This hollow needle takes hot vapour from a sealed vial that is pushed up onto it. All depths are measured down from its upper end, which sits in a tube union.

- The union takes 1/16 inch (1.6 mm) tube and grips it down to 9 mm.
- A separate closed point, 4 mm long, is joined to the lower end. It has a spigot 0.78 mm across and 1 mm long.
- A sprung guide plate with a 2 mm bore rests with its underside at 100 mm and its top at 84. At rest the point must stay hidden in it.
- When a vial is fully up, the underside of its septum is at 86.5 mm. Gas must enter below that.
- Push along the axis: up to 75 N.
- Up to 300 °C, with organic vapours that must not stick or react.
- Internal volume should be small against a 1 mL sample.
- 800 needed yearly.

Standard 1/16 inch tube in 316 stainless fits the union as it comes, stands the heat and can be deactivated. It is cut to length and drilled once, with no turning.

At 94 mm long, plus the 4 mm point, it ends at 98 mm, so the guide plate hides the tip by 2 mm. The 0.8 mm bore takes the point's spigot and holds only π × 0.4² × 94 = 47 µL.

Gas enters through a 0.6 mm hole in one wall, 91.5 mm down. That is 5 mm below the septum, and a side hole doesn't cut a core out of the rubber as an open end would. It lies 2.5 mm above the tube's end, clear of the spigot.

Between union and guide plate 75 mm is free. Held at the top and guided below, the tube buckles at 2.05 × π² × 176,000 × 0.30 / 75² = 190 N, 2.5 times the push, with the steel's modulus at 300 °C. Stress at the side hole is 75 / 1.27 = 59 MPa.

The part in build123d (millimetres):

```python
"""Probe. z is the height above the bench; the tube's upper end is at z = 508, and depths run down from there."""

from build123d import *

UNION_Z = 507
PROBE_D = 1.6
PROBE_BORE = 0.8
PROBE_HEEL = 414
PROBE_TOP = UNION_Z + 1
PROBE_EYE, PROBE_EYE_Z = 0.6, 416.5  # a closed cone parts the septum; gas passes a side hole


def facing(at, way, x_dir=None):
    return Location(Plane(origin=at, x_dir=x_dir, z_dir=way))


RIGHT = (1, 0, 0)
CUT = Mode.SUBTRACT


def rods(points, way, d, length, mode=Mode.ADD, end_d=None):
    """Cylinders from each point along way; with end_d, drafted cones."""
    with Locations(*[facing(p, way) for p in points]):
        if end_d:
            Cone(d / 2, end_d / 2, length, align=(Align.CENTER, Align.CENTER, Align.MIN), mode=mode)
        else:
            Cylinder(d / 2, length, align=(Align.CENTER, Align.CENTER, Align.MIN), mode=mode)


def lathe_body(points):
    """The solid whose half section about z runs through the (radius, z) points."""
    with BuildPart() as body:
        with BuildSketch(Plane.XZ):
            Polygon(*points, align=None)
        revolve(axis=Axis.Z)
    return body.part


def ring(bore, d, low, high):
    return lathe_body([(bore / 2, low), (d / 2, low), (d / 2, high), (bore / 2, high)])


with BuildPart() as probe:
    add(ring(PROBE_BORE, PROBE_D, PROBE_HEEL, PROBE_TOP))
    rods([(0, 0, PROBE_EYE_Z)], RIGHT, PROBE_EYE, PROBE_D, CUT)

result = probe.part
```
